- Keeps the two rear legs of a desk from moving sideways. Feet will push on it: 300 N at mid-length, from the front.
- The legs' inner faces are 1556 mm apart, and nothing can prop it between them.
- Its centre line on each leg passes 274 mm above the floor and leans forward 11° towards the top.
- Along that line each leg has three connector bolts, at −48, 0 and +48 mm, for housings centred 24 mm in, and two 8 mm dowels at ±24 mm.
- It is seen from the front.
- Volume: 600 a year, for an indoor desk with a tight price.

The foot push decides the material. On an open span of 1556 mm, 300 N gives 117 N·m. In an 18 mm board 142 mm wide that is 15 MPa. MDF at 3 GPa would bow more than 110 mm. Birch plywood at 9 GPa bows about 38 mm, which still shows but is far inside its strength. A thicker board would be stiffer, but 18 mm suits the standard connectors and keeps the price down.

I use plywood with white melamine on both faces, cut to 1556 × 142 mm and banded on both long edges to 145. That width puts the outer bolts 24.5 mm from the edges.

When the board bows, its ends try to turn and pull on the bolts, so all three are used at each end. Their cam bores are 15 mm wide, 13.5 deep and 24 mm in, and open on the rear face, out of sight. Dowel holes lie between them. The ends are cut square and left bare to seat on the legs.

The part in FreeCAD (millimetres):

```python
"""Stretcher, drawn flat about its middle: X runs from leg to leg, and the rear face is up (+Z)."""

import FreeCAD as App
import Part
from FreeCAD import Vector

THICK, THIN = 25, 18
BAND = 1.5
BAY = 490
INSIDE = 3 * BAY + 2 * THIN  # between the desk's side boards, which stand inside the legs
OUTSIDE = INSIDE + 2 * THICK  # between the white legs
STRETCHER_W = 145
CAM_EDGE = 24
CAM_BORE, CAM_WAY = (15, 13.5), (8, CAM_EDGE)
DOWEL_D, DOWEL_L, DOWEL_GRIP, DOWEL_ROOM = 8, 30, 11.5, 0.5
DOWEL_EDGE = (DOWEL_D, DOWEL_L - DOWEL_GRIP + DOWEL_ROOM)
STRETCHER_FITTINGS = (-48, 0, 48), (-24, 24)

length = OUTSIDE
width = STRETCHER_W - 2 * BAND
cams, dowels = STRETCHER_FITTINGS

result = Part.makeBox(length, width, THIN, Vector(-length / 2, -width / 2, -THIN / 2))

diameter, depth = CAM_BORE
for x in (CAM_EDGE - length / 2, length / 2 - CAM_EDGE):
    for y in cams:
        result = result.cut(
            Part.makeCylinder(diameter / 2, depth, Vector(x, y, THIN / 2), Vector(0, 0, -1))
        )

for end in (-1, 1):
    for spots, (diameter, depth) in [(cams, CAM_WAY), (dowels, DOWEL_EDGE)]:
        for y in spots:
            result = result.cut(
                Part.makeCylinder(
                    diameter / 2, depth, Vector(end * length / 2, y, 0), Vector(-end, 0, 0)
                )
            )

Part.show(result)
```
